A column of rings and thin split discs forms the fixed half of a vacuum pump's turbine. This ring stands on one disc and carries the next. Heights are from the upper face of the disc below.

- Disc below: two loose halves, 142.6 mm diameter, 0.8 thick. The ring must centre them.
- Ring below: top face at −0.8, with a spigot 142.92 mm in diameter and 1.8 high.
- Next disc: underside at 8.8. The ring above it reaches 1.5 mm down past this ring's top, with a 143 mm bore.
- Rotor blades inside: 136 mm diameter, moving out by up to 0.7 mm when hot and swinging.
- Housing bore: 148 mm; gas must pass between it and the column.
- Clamping force: about 24 kN along the axis, all of it through the discs' rims.
- 2,000 a year, in high vacuum.

The ring's height sets the blades' axial gaps, so its two end faces must be parallel and true. It is turned from tube, parted off and faced. Aluminium 6061 is enough: 24 kN on the disc's clamped rim is about 24 MPa.

The bore is 138 mm, which leaves 1 mm to the blade tips against 0.7 of movement. The body is 8.8 mm high between its clamping faces.

A lip reaches 2.3 mm down outside the disc. Its 143 mm bore first centres the two halves, then nests 1.5 mm over the spigot of the ring below. It ends 0.3 mm above that ring's shoulder, so the force can only go through the disc. The top has the matching spigot, 142.92 × 1.8, for the next ring.

Outside it is 147 mm, which leaves 0.5 mm all round for gas. Chamfers of 0.3 mm help the lips find each other.

The part in CadQuery (millimetres):

```python
"""Middle spacer."""

import cadquery as cq

WIDE_PLAY = 0.08
pitch, tip_gap, sheet = 9.6, 1, 0.8
ROTOR_D = 136
RING_STEP_D, RING_D, RING_LIP, RING_STEP_H = 143, 147, 1.5, 1.8
CHAMFER = 0.3

top, lip = pitch - sheet, sheet + RING_LIP
bore, step = ROTOR_D / 2 + tip_gap, (RING_STEP_D - WIDE_PLAY) / 2

# Half section of the ring through (radius, height) points
ring = (
    cq.Workplane("XZ")
    .polyline([
        (bore, 0),
        (RING_STEP_D / 2, 0),
        (RING_STEP_D / 2, -lip + CHAMFER),
        (RING_STEP_D / 2 + CHAMFER, -lip),
        (RING_D / 2 - CHAMFER, -lip),
        (RING_D / 2, -lip + CHAMFER),
        (RING_D / 2, top - RING_STEP_H - CHAMFER),
        (RING_D / 2 - CHAMFER, top - RING_STEP_H),
        (step, top - RING_STEP_H),
        (step, top - CHAMFER),
        (step - CHAMFER, top),
        (bore, top),
    ])
    .close()
    .revolve(360, (0, 0, 0), (0, 1, 0))
)

result = ring
```
